Under the 4 mm steel floor plate of an indoor robot, whose underside is 118 mm above the floor, each corner caster needs a rigid mount that brings its seat down to 68 mm. The caster has an M12 stem 15 mm long, and a 4 mm steel gusset, 26 mm deep, will be welded to the mount's side just under the plate. Allow for a level blow of 500 N at the caster's axle, 25 mm above the floor, and for 48 mounts a year.

The blow acts 93 mm below the plate, so the root of the mount sees 46.5 N m. A solid 25 mm bar has a section modulus of 1,534 mm³ and takes that at 30 MPa. Plain S235 is enough, and it welds well to the plate and gusset.

I turn it from bar, 50 mm long between the plate and the caster's seat. An 18 mm spigot, 3.5 mm long, drops into a hole in the plate and places the post before welding; it stays 0.5 mm below the top face, so nothing stands up under the parts mounted there.

The M12 thread is 18 mm deep, 3 mm more than the stem, so the caster pulls up on its seat and not on the end of the thread. The drill runs on three pitches further for the tap.

The model, in CadQuery:

```python
"""Caster post. Hangs by its spigot from the floor plate, and is welded to it. z = 0 is the caster's seat, 68 mm above the floor; z points up."""

import cadquery as cq

FLOOR_Z = 122
FLOOR_T = 4
CASTER_H = 68
CASTER_THREAD = 12
CASTER_POST_D, CASTER_POST_L, CASTER_POST_THREAD, CASTER_SPIGOT = 25, FLOOR_Z - FLOOR_T - CASTER_H, 18, (18, 3.5)
TAP_DRILL = {4: 3.3, 5: 4.2, 6: 5.0, 12: 10.2}
PITCH = {3: 0.5, 4: 0.7, 5: 0.8, 6: 1.0, 12: 1.75}
BREAK = 0.5  # lead-in on turned and milled edges


def tapped_hole(work, size, depth):
    """A blind thread at each current location, drilled three pitches deeper."""
    return work.cboreHole(TAP_DRILL[size], size, depth, depth + 3 * PITCH[size])


def turned(profile):
    """A round piece, from the (radius, z) corners of its half section."""
    return cq.Workplane("XZ").polyline(profile).close().revolve(360, (0, 0), (0, 1))


r, spigot, top = CASTER_POST_D / 2, CASTER_SPIGOT[0] / 2, CASTER_POST_L + CASTER_SPIGOT[1]
post = turned([(0, 0), (r - BREAK, 0), (r, BREAK), (r, CASTER_POST_L), (spigot, CASTER_POST_L), (spigot, top - BREAK), (spigot - BREAK, top), (0, top)])
post = tapped_hole(post.faces("<Z").workplane(), CASTER_THREAD, CASTER_POST_THREAD)

result = post
```
